Eight M6 screws of class 12.9 hold a robot's cast aluminium wrist to its reducer. Each is tightened to 15.5 kN, and their 10 mm heads would sink into the casting. I need a part that goes under the heads and spreads their force.

The screws stand on a 30 mm circle, evenly spaced. They pass through a flat web, 7 mm thick, at the bottom of a 42 mm bore, and your part lies on that web. The web has 6.6 mm holes and no opening in the middle.

Space is short: a gear turns 9.9 mm in front of the web, and the screw heads are 6 mm high. At least 9 mm of each 20 mm screw must remain for the reducer's thread. The room is greased and closed. Aim for a pressure on the aluminium of no more than 130 MPa. 300 a year.

Under a bare head, 15.5 kN acts on the 44 mm² round its hole: 350 MPa, too much for the casting. One common disc under all eight heads uses the area between them as well.

It is 41 mm across, as large as the 42 mm bore lets in with play. Less its eight holes of 6.6 mm, it covers 1,047 mm². Spread evenly, 8 x 15.5 = 124 kN would give 118 MPa, but so thin a disc doesn't spread it that far. Under each 10 mm head the force widens to about 10 + 1.6 x 3.04 = 14.9 mm. Less their overlaps, the holes and what lies beyond the rim, these eight circles cover about 810 mm², and the pressure is 153 MPa. The middle bears next to nothing; it stays solid because an opening there would gain nothing.

So at 15.5 kN a screw the disc misses the 130 MPa by 18%, and no thicker disc that clears the gear would meet it. The screws must be tightened to 13 kN each instead: 104 kN gives 128 MPa. At a friction of 0.15 and a radius of 15 mm they then hold 234 N m, against the reducer's 178 N m at peak.

The thickness is 3.04 mm, a sheet size. With the heads it makes 9.0 mm, which leaves 0.9 mm to the gear. The screws keep 10 mm for the reducer.

The material is C45 steel, hard enough under the heads. The disc is laser-cut, drilled in a jig so that the holes match the web, and tumbled, so that no burr marks the aluminium.

The model, in CadQuery:

```python
"""Clamp ring. It spreads the 124 kN of the eight screws over the wrist's web, at about 150 MPa."""

import cadquery as cq

B_RING = (41, 3.04)

# strain wave reducer, high-torque unit 25 with input shaft, 52 long, 80 to 1, 113 N m on average, 178 at peak
B_HD_OUT_PCD = 30
B_HD_OUT_N = 8
B_HD_OUT_M = 6
CLEAR = {3: 3.4, 4: 4.5, 5: 5.5, 6: 6.6, 8: 9, 10: 11, 12: 13.5, 16: 17.5}

ring_ = (
    cq.Workplane("XY")
    .circle(B_RING[0] / 2)
    .extrude(B_RING[1])
    .faces(">Z")
    .workplane()
    .polarArray(B_HD_OUT_PCD / 2, 22.5, 360, B_HD_OUT_N)
    .hole(CLEAR[B_HD_OUT_M])
)

result = ring_
```
